Please design the small post that carries a brake-hose plate on a strut's tube. The tube is 52 mm across and the post is welded to it, pointing outward, with its axis 3 mm to one side of the tube's centre line. Measure from the plane that touches the tube there.

A knuckle bolt's head nearby reaches 15 mm out from that plane, and the plate must pass over it. The plate is 3 mm thick, with a fork 8.2 mm wide and 12.2 mm long. It must not turn, yet must fit two ways, half a turn apart. An M6 x 10 screw with a 1.6 mm washer clamps it. A rib lies 6.5 mm from the post's axis, up the tube. Loads are light tugs from the hose; the place is wet and salty. 4,000 a year.

The rib leaves 6.5 mm, so the post is 12 mm round bar, turned and parted off in S235, which welds easily. It is zinc plated with the housing.

Its shoulder stands 17 mm out, 2 mm beyond the bolt's head. Above it, two milled flats leave a tongue 8 mm wide for the 8.2 mm fork. Two flats stop the plate from turning and look the same after half a turn. The tongue is 2.5 mm high, less than the plate's 3 mm, so the washer clamps the plate and not the tongue.

The M6 thread is blind: 9.5 mm tapped, 12 mm drilled. The screw enters 7.9 mm. That leaves 7.5 mm of solid bar above the tube, which keeps the thread away from the weld.

The model, in FreeCAD:

```python
"""Hose boss."""

import FreeCAD as App
import Part
from FreeCAD import Vector

BOSS_D, BOSS_L, BOSS_THREAD, BOSS_CORE = 12, 17, 6, 5  # holds the plate clear of the knuckle bolt's head
TONGUE_W = 8
TONGUE_H = 2.5
BOSS_TAP = 9.5
BOSS_DRILL = 12

top = BOSS_L + TONGUE_H
boss = Part.makeCylinder(BOSS_D / 2, top)
core = Part.makeCylinder(BOSS_CORE / 2, BOSS_DRILL, Vector(0, 0, top - BOSS_DRILL))
thread = Part.makeCylinder(BOSS_THREAD / 2, BOSS_TAP, Vector(0, 0, top - BOSS_TAP))
boss = boss.cut(core.fuse(thread))

tongue_sides = [
    Part.makeBox(BOSS_D, BOSS_D, TONGUE_H, Vector(x, -BOSS_D / 2, BOSS_L))
    for x in (-TONGUE_W / 2 - BOSS_D, TONGUE_W / 2)
]

result = boss.cut(tongue_sides)
Part.show(result)
```
